This link joins a welding robot's shoulder to its elbow. Datum: the shoulder axis, with x toward the elbow, y along the axis, z to the arm's back.

- Shoulder: the reducer's output face lies at y = +92, 160 across, with six M12 screws at 65 radius, in pairs 24° apart.
- Elbow axis: x = 600. The next link's eye is 136 wide. A 35 mm pin enters from each side; its 70 mm cap seats at y = ±100, with four M6 on 53.
- Room at the shoulder: a crank passes at y = −69, out to 310 radius, and a housing stands at y = +98.
- A rod runs parallel behind. At the two ends of the elbow's travel its near side is 115 and 126 from the axis line, and it needs a soft stop just beyond each. The buffer for this is bought: 40 across and 25 high, with an M8 stud.
- An 18 mm cable bundle enters from the back and leaves at the elbow, which keeps moving.

Loads: 1,740 N m peak at the shoulder, and 12.6 kN along the arm from the rod. Sixty a year, indoors.

The arm is driven from one side only and must be stiff, hollow for the cables, and forked at its end. One sand casting does all three, and 60 a year pays for a pattern. Ductile iron is over twice as stiff as aluminium in the same room.

The box has 7 mm walls and tapers from 186 to 90 deep, as the bending falls toward the elbow. At the cable entry, 150 from the shoulder, 2.9 kN x 0.45 m = 1.3 kN m acts on about 150 cm³, and the rod's 12.6 kN on about 3,800 mm²: 12 MPa together.

A 234 mm disc meets the reducer, with a 4 mm deep seat to centre it. The tines start 71 from the middle, 3 clear of the eye, and carry bored seats for the pins.

The core is held through the hub's open side, the cable entry and the crotch, so those openings serve twice. A notch in the crotch's back has lips of 5 mm radius, where the moving cables pass. A pad at mid-length takes the rod's buffer.

CAD program (build123d, mm):

```python
"""Lower arm."""

import math
from bisect import bisect
from dataclasses import dataclass
from functools import cache
from itertools import accumulate
from build123d import *

LOWER_ARM = 600
STOCK = 3  # machining allowance on castings
LEAD_IN = 0.5
PITCH = {3: 0.5, 4: 0.7, 5: 0.8, 6: 1, 8: 1.25, 10: 1.5, 12: 1.75, 16: 2}
WAYS = {"+X": Vector(1, 0, 0), "-X": Vector(-1, 0, 0), "+Y": Vector(0, 1, 0), "-Y": Vector(0, -1, 0), "+Z": Vector(0, 0, 1), "-Z": Vector(0, 0, -1)}
SIDES = (("+Y", 1), ("-Y", -1))  # far and near


def polar(r, angle, at=(0, 0)):
    return at[0] + r * math.cos(math.radians(angle)), at[1] + r * math.sin(math.radians(angle))


def ring(pcd, count, start=0, at=(0, 0)):
    return tuple(polar(pcd / 2, start + 360 * k / count, at) for k in range(count))


def moved(spots, to):
    return tuple((u + to[0], v + to[1]) for u, v in spots)


def point(side, level, spot):
    """A spot on the face that looks toward side: (y, z) on an X face, (x, z) on a Y face, (x, y) on a Z face."""
    if isinstance(side, Plane):
        return side.from_local_coords((*spot, level))
    u, v = spot
    return Vector({"X": (level, u, v), "Y": (u, level, v), "Z": (u, v, level)}[side[1]])


def way(side):
    return side.z_dir if isinstance(side, Plane) else WAYS[side]


def half_section(*outline):
    """The face that is revolved about Z, from corners (diameter, z)."""
    corners = [p for p, q in zip(outline, outline[1:] + outline[:1]) if p != q]
    return Face(Wire.make_polygon([(d / 2, 0, z) for d, z in corners]))


def profile(side, level, corners):
    """A flat outline through corners (u, v) or (u, v, radius)."""
    face = Face(Wire.make_polygon([point(side, level, c[:2]) for c in corners]))
    for c in corners:
        if len(c) > 2:
            face = face.fillet_2d(c[2], [face.vertices().sort_by_distance(point(side, level, c[:2]))[0]])
    return face


def box_corners(u0, u1, v0, v1, r=0):
    return [(u, v, r) if r else (u, v) for u, v in ((u0, v0), (u1, v0), (u1, v1), (u0, v1))]


def prism(side, start, end, corners):
    return Solid.extrude(profile(side, start, corners), point(side, end, (0, 0)) - point(side, start, (0, 0)))


def barrel(side, spot, *outline):
    """A solid of revolution square to a face, through (diameter, level) from one end to the other."""
    solid = Solid.revolve(half_section((0, outline[0][1]), *outline, (0, outline[-1][1])), 360, Axis.Z)
    start = point(side, 0, spot)
    return Plane(start, z_dir=point(side, 1, spot) - start) * solid


@dataclass(frozen=True)
class Holes:
    """Like holes in one face. kind: plain (through), tap (blind), thread (through), dowel (reamed, blind), reamed (through), blind (to the drill's point), seat (bored to fit), room (flat-bottomed) or groove (inside a bore)."""
    side: object
    level: float
    spots: tuple
    d: float
    depth: float
    kind: str = "plain"
    head: tuple = (0, 0)  # counterbore: diameter, depth
    rise: float = 0  # metal cleared above the face
    fine: float = 0  # pitch, if not coarse

    @property
    def pitch(self):
        return self.fine or PITCH[self.d]

    @property
    def core(self):
        """Diameter and depth of the drill that goes before a tap or reamer."""
        if self.kind in ("dowel", "reamed"):
            return round(self.d - 0.2, 1), self.depth + 1
        return round(self.d - self.pitch + 0.001, 1), self.depth + (3 * self.pitch if self.kind == "tap" else 0)

    def places(self, lift=0):
        """Where screws sit: on the face or the counterbore's floor, or lift above it."""
        return [Plane(point(self.side, self.level, s) + way(self.side) * (lift - self.head[1]), z_dir=way(self.side)).location for s in self.spots]

    def threads(self):
        ends = [point(self.side, self.level, s) for s in self.spots] if self.kind in ("tap", "thread") else []
        return [{"male": False, "d": self.d, "pitch": self.pitch, "from": list(p), "to": list(p - way(self.side) * self.depth)} for p in ends]

    def solids(self):
        (wide, sunk), d, top = self.head, self.d, self.rise
        mouth = [(wide, top), (wide, -sunk), (d, -sunk)] if wide else [(d, top)]
        if self.kind == "seat":
            mouth = [(d + 2 * LEAD_IN, top), (d + 2 * LEAD_IN, 0), (d, -LEAD_IN)]
        end = [(d, 0.3 * d * (self.kind == "blind") - self.depth), (0, -self.depth)]
        if self.kind in ("tap", "dowel"):
            core, deep = self.core
            end = [(d, -self.depth), (core, -self.depth), (core, -deep), (0, -deep - core / 2 * math.tan(math.radians(20)))]
        hole = Solid.revolve(half_section((0, top), *mouth, *end), 360, Axis.Z)
        return [place * hole for place in self.places(sunk)]


def zero_mark(side, level, centre, r, angle, d=3):
    """A dimple in a rim of radius r. Each axis has one on either link: set in line, they give the motor's turn, and the absolute encoder gives the place within it.
    All are in line with the turret ahead, the lower arm upright, the forearm level, and the head hanging in front of the wrist."""
    spot = point(side, level, polar(r, angle, centre))
    return Holes(Plane(spot, z_dir=spot - point(side, level, centre)), 0, ((0, 0),), d, 0.7 * d, "blind", rise=1)


def machine(features):
    """Cuts the named features, in their order, from the part that is being built."""
    for feature in features.values():
        add(feature.solids(), mode=Mode.SUBTRACT)


def section(x, y0, y1, z0, z1, n, mid, slope, side):
    """The outline across X at x: y0 to y1 wide at height mid, z0 to z1 high. n: 2 an ellipse, 3 full, 6 nearly square; (above, below) if they differ. Both halves lean in from mid by slope, the draft."""
    y, half, edges = (y0 + y1) / 2, (y1 - y0) / 2, []
    for high, power in zip((z1 - mid, z0 - mid), n if isinstance(n, tuple) else (n, n)):
        if abs(high) < 1e-6:
            edges.append(Edge.make_line((x, y1, mid), (x, y0, mid)))
            continue
        lean = min(slope * abs(high), 0.6 * half)
        turns = [k * math.pi / 400 for k in range(401)]
        rise = [abs(math.sin(t)) ** (2 / power) if 0 < k < 400 else 0 for k, t in enumerate(turns)]
        fine = [Vector(x, y + (half - lean * r) * math.copysign(abs(math.cos(t)) ** (2 / power), math.cos(t)), mid + high * r) for t, r in zip(turns, rise)]
        run = [0, *accumulate((b - a).length for a, b in zip(fine, fine[1:]))]
        spots = [(bisect(run, s := run[-1] * k / 12) - 1, s) for k in range(1, 12)]
        points = [fine[0], *(fine[i] + (fine[i + 1] - fine[i]) * ((s - run[i]) / (run[i + 1] - run[i])) for i, s in spots), fine[-1]]
        ways = [Vector(0, -lean, way * high).normalized() * (run[-1] / 12) for way in (1, -1)]
        edges.append(Edge.make_spline(points, ways, parameters=list(range(13)), scale=False))
    return Wire([edges[side < 0], Edge.make_line((x, y0, mid), (x, y1, mid))] if side else edges)


def rounded(s, depth, how):
    """Rows that close the end s over depth: a "dome", a barrel about "y" or "z" (which narrows at its tip, for draft), or "flat" with an edge of that radius."""
    x, y0, y1, z0, z1, n, mid = s
    y, out = (y0 + y1) / 2, []
    for f in (0.12, 0.2, 0.3, 0.4, 0.5, 0.6, 0.7, 0.8, 0.87, 0.93, 0.97, 0.99, 1):
        fy, fz = {"dome": (f, f), "y": (1, f), "z": (f, 1 - (1 - f) ** 4 * 1.3), "flat": (1, 1)}[how]
        edge = abs(depth) * (1 - f) * (how == "flat")
        out.append((x + depth * (1 - math.sqrt(1 - f * f)), y + (y0 - y) * fy + edge, y + (y1 - y) * fy - edge, mid + (z0 - mid) * fz + edge, mid + (z1 - mid) * fz - edge, n, mid))
    return out


def even(rows):
    """Rows at even steps, on curves that pass through the given ones and never overshoot them: a loft through uneven sections bulges."""
    flat = [(*r[:5], *(r[5] if isinstance(r[5], tuple) else (r[5], r[5])), r[6]) for r in rows]
    steps = [math.hypot(b[0] - a[0], max(abs(v - u) for u, v in zip(a[1:5], b[1:5]))) for a, b in zip(flat, flat[1:])]
    rates = [[(v - u) / h for u, v in zip(a, b)] for a, b, h in zip(flat, flat[1:], steps)]
    slopes = [rates[0], *([2 * p * q / (p + q) if p * q > 0 else 0 for p, q in zip(a, b)] for a, b in zip(rates, rates[1:])), rates[-1]]
    out, count = [], min(max(round(sum(steps) / 15), 20), 40)
    for i in range(count):
        s, k = i * sum(steps) / (count - 1), 0
        while k < len(steps) - 1 and s > steps[k]:
            s, k = s - steps[k], k + 1
        t, h = s / steps[k], steps[k]
        r = [(1 + 2 * t) * (1 - t) ** 2 * a + t * (1 - t) ** 2 * h * p + t * t * (3 - 2 * t) * b + t * t * (t - 1) * h * q for a, b, p, q in zip(flat[k], flat[k + 1], slopes[k], slopes[k + 1])]
        out.append((*r[:5], (r[5], r[6]), r[7]))
    return out


def laid(rows, wall, start, end, past):
    rows = [(*r[:5], r[5] if len(r) > 5 else 2.5, r[6] if len(r) > 6 else (r[3] + r[4]) / 2) for r in rows]
    if wall:
        slope = lambda k, i: (rows[min(k + 1, len(rows) - 1)][i] - rows[max(k - 1, 0)][i]) / (rows[min(k + 1, len(rows) - 1)][0] - rows[max(k - 1, 0)][0])
        rows = [(r[0], *(r[i] + wall * math.hypot(1, slope(k, i)) * (1 if i % 2 else -1) for i in range(1, 5)), *r[5:]) for k, r in enumerate(rows)]
    for way, how in ((1, start), (-1, end)):
        first, rest = (rows[0], rows[1:]) if way > 0 else (rows[-1], rows[-2::-1])
        first = (first[0] + way * (wall if how else -past * bool(wall)), *first[1:])
        rows = ((rounded(first, way * max(how[0] - wall, 1), how[1]) if how else [first]) + rest)[::way]
    return even(rows)


def body(rows, wall=0.0, start=None, end=None, side=0, past=1.0, draft=1.5, at=Plane.XY):
    """A smooth solid along X through rows (x, y0, y1, z0, z1, n, mid); n and mid may be left off; mid = z0 (a flat bottom) is for solid bodies with square or dome ends only.
    start, end: (depth, "dome", "y", "z" or "flat") closes that end inside the first or last x, round or with an edge radius, and the next row lies further in than depth; None cuts it square and leaves it open.
    With wall: the room inside, which runs past an open end. side: 1 or -1 gives only what lies above or below mid; a room then reaches 1 past it, so that a half shell is the one less the other. at: where X, Y and Z lie."""
    rows = [(*r[:6], r[6] - side * bool(wall)) for r in laid(rows, wall, start, end, past)]
    near = [(rows[max(k - 1, 0)], rows[min(k + 1, len(rows) - 1)]) for k in range(len(rows))]
    steep = [min(math.hypot(1, max(abs(b[1] - a[1]), abs(b[2] - a[2])) / (b[0] - a[0])), 4) for a, b in near]
    return Solid.make_loft([at * section(*r, math.tan(math.radians(draft)) * s, side) for r, s in zip(rows, steep)])


BUFFER_D = 40


def buffer_hole(seat):
    return Holes(seat, 0, ((0, 0),), 8, 16, "tap")


RV_OUT_D = 160
RV_CARRIER_BOLTS = tuple(polar(65, a + s) for a in (60, 180, 300) for s in (-12, 12))
ARM_FACE_Y = 92  # the carriers' faces
ARM_MARK = 45
PIN_D = 35
PIN_CAP_D = 70
PIN_FORK = 32
PIN_SCREWS = ring(53, 4, 45)
LUG_Y = 68


def fork_cuts(name, spot, y, rise=(STOCK, STOCK)):
    return {f"{name} {what} {side}": feature for (side, s), clear in zip(SIDES, rise) for what, feature in {
        "face": Holes(side, s * (y + PIN_FORK), (spot,), PIN_CAP_D + 6, 0, "room", rise=clear),
        "seat": Holes(side, s * (y + PIN_FORK), (spot,), PIN_D, PIN_FORK, "seat"),
        "screws": Holes(side, s * (y + PIN_FORK), moved(PIN_SCREWS, spot), 6, 15, "tap"),
    }.items()}


HUB_R, HUB_NEAR, ARM_WALL, CROTCH = 100, -66, 7, 512
DISC_R, TINE_R = 117, 44  # the arm stays within the mill's 762
LOWER_ARM_ROWS = [(0, -60, 60, -93, 93, 7), (120, -61, 61, -91, 91, 7), (280, -64, 64, -73, 73, 7), (400, -68, 68, -56, 56, 7), (470, -71, 71, -48, 48, 7), (CROTCH, -72, 72, -45, 45, 7)]
TINE_ROWS = [(420, 44, 62, -36, 36, 6), (470, 50, 80, -42, 42, 6), (505, 62, 96, -46, 46, 6), *((x, 71, 98, -TINE_R, TINE_R, 6) for x in (535, 580, LOWER_ARM + TINE_R))]
RELIEF_D, RELIEF_Y = 96, ARM_FACE_Y - 8  # in the middle of the carrier's seat
ARM_WINDOW = (150, 0)  # harness entry in the back
THROAT_X, THROAT_HALF, THROAT_LIP, THROAT_Z = 484, 24, 5, 43  # a notch with round lips in the back of the crotch, where the harness passes with the forearm raised
HARNESS_SPOT = (75, 36)
HARNESS_Z = 95
ARM_BUFFER = Plane((LOWER_ARM / 2, 0, 87))  # on the back: the rod meets its buffer just past both ends of the elbow's travel
HUB_PLUG = (29, -30)
LOWER_ARM_CUTS = {
    "disc face": Holes("+Y", ARM_FACE_Y + 4, ((0, 0),), 2 * DISC_R + 10, 0, "room", rise=STOCK),
    "carrier seat": Holes("+Y", ARM_FACE_Y + 4, ((0, 0),), RV_OUT_D, 4, "seat"),
    "carrier bolts": Holes("+Y", ARM_FACE_Y, RV_CARRIER_BOLTS, 12, 24, "tap"),
    **fork_cuts("elbow", (LOWER_ARM, 0), LUG_Y),
    "plug face": Holes("-Z", -HUB_R, (HUB_PLUG,), 24, 0, "room", rise=STOCK),
    "plug": Holes("-Z", -HUB_R, (HUB_PLUG,), 10, 19, "thread", fine=1),
}
LOWER_ARM_HOLES = {
    "clamp screw": Holes("+Z", HARNESS_Z, (HARNESS_SPOT,), 5, 15, "thread"),
    "buffer": buffer_hole(ARM_BUFFER),
    "zero mark": zero_mark("+Y", ARM_FACE_Y - 4, (0, 0), DISC_R, ARM_MARK - 90),
}


@cache
def lower_arm_outside():
    tine = body(TINE_ROWS, end=(TINE_R, "y"))
    with BuildPart() as arm:
        add(body(LOWER_ARM_ROWS))
        add(barrel("+Y", (0, 0), (2 * HUB_R - 40, HUB_NEAR), (2 * HUB_R - 10, HUB_NEAR + 1), (2 * HUB_R, HUB_NEAR + 7), (2 * HUB_R, 54), (2 * HUB_R + 14, 64), (2 * DISC_R - 12, 66), (2 * DISC_R, 72), (2 * DISC_R, ARM_FACE_Y + 2), (2 * DISC_R - 4, ARM_FACE_Y + 4 + STOCK)))
        add(barrel("+Y", (0, 0), (RELIEF_D - 4, RELIEF_Y), (RELIEF_D, RELIEF_Y + 2), (RELIEF_D, ARM_FACE_Y + 10)), mode=Mode.SUBTRACT)
        add([barrel("+Z", HARNESS_SPOT, (32, HARNESS_Z - 12), (30, HARNESS_Z)), barrel(ARM_BUFFER, (0, 0), (BUFFER_D + 4, -23), (BUFFER_D, 0)), barrel("+Z", HUB_PLUG, (19.5, -HUB_R - STOCK), (22, 12 - HUB_R))])
        add([tine, mirror(tine, Plane.XZ, mode=Mode.PRIVATE)])
        add([barrel("+Y", (LOWER_ARM, 0), (PIN_CAP_D + 4, s * (LUG_Y + 12)), (PIN_CAP_D + 2, s * (LUG_Y + PIN_FORK + STOCK))) for _, s in SIDES])
    return arm.part


def arm_throat():
    """Round at its end, and open toward the elbow."""
    low, high, out = THROAT_Z - THROAT_LIP, THROAT_Z + THROAT_LIP, THROAT_HALF + THROAT_LIP
    with BuildPart() as throat:
        with BuildSketch(Plane.YZ.offset(THROAT_X)) as half:
            with BuildLine():
                Polyline((out, low), (out, 20), (0, 20), (0, high + 6), (out, high + 6), (out, high))
                ThreePointArc((out, high), (THROAT_HALF, THROAT_Z), (out, low))
            make_face()
        revolve(axis=Axis((THROAT_X, 0, 0), (0, 0, 1)), revolution_arc=180)
        extrude(half.sketch, CROTCH + 1 - THROAT_X, dir=(1, 0, 0))
        extrude(mirror(half.sketch, Plane.XZ, mode=Mode.PRIVATE), CROTCH + 1 - THROAT_X, dir=(1, 0, 0))
    return throat.part


@cache
def lower_arm_room(prints=0):
    """The core: it is held through the hub's near side, the harness entry and the crotch."""
    rows = [(x, y0 + ARM_WALL, y1 - ARM_WALL, z0 + ARM_WALL, z1 - ARM_WALL, 5) for x, y0, y1, z0, z1, _ in LOWER_ARM_ROWS[:-1]] + [(CROTCH - 12, -58, 58, -36, 36, 4)]
    with BuildPart() as room:
        add(body(rows))
        add(barrel("+Y", (0, 0), (130, HUB_NEAR - prints), (130, HUB_NEAR + 10), (2 * HUB_R - 24, HUB_NEAR + 11), (2 * HUB_R - 24, 48), (2 * HUB_R - 40, 58)))
        add(prism("+X", CROTCH - 20, CROTCH + prints, box_corners(-36, 36, -28, 28, 16)))
        add([barrel("+Z", ARM_WINDOW, (62, 40), (58, 92 + prints)), arm_throat()])
    return room.part


with BuildPart() as arm:
    add(lower_arm_outside())
    add(lower_arm_room(), mode=Mode.SUBTRACT)
    machine(LOWER_ARM_CUTS | LOWER_ARM_HOLES)

result = arm.part
```
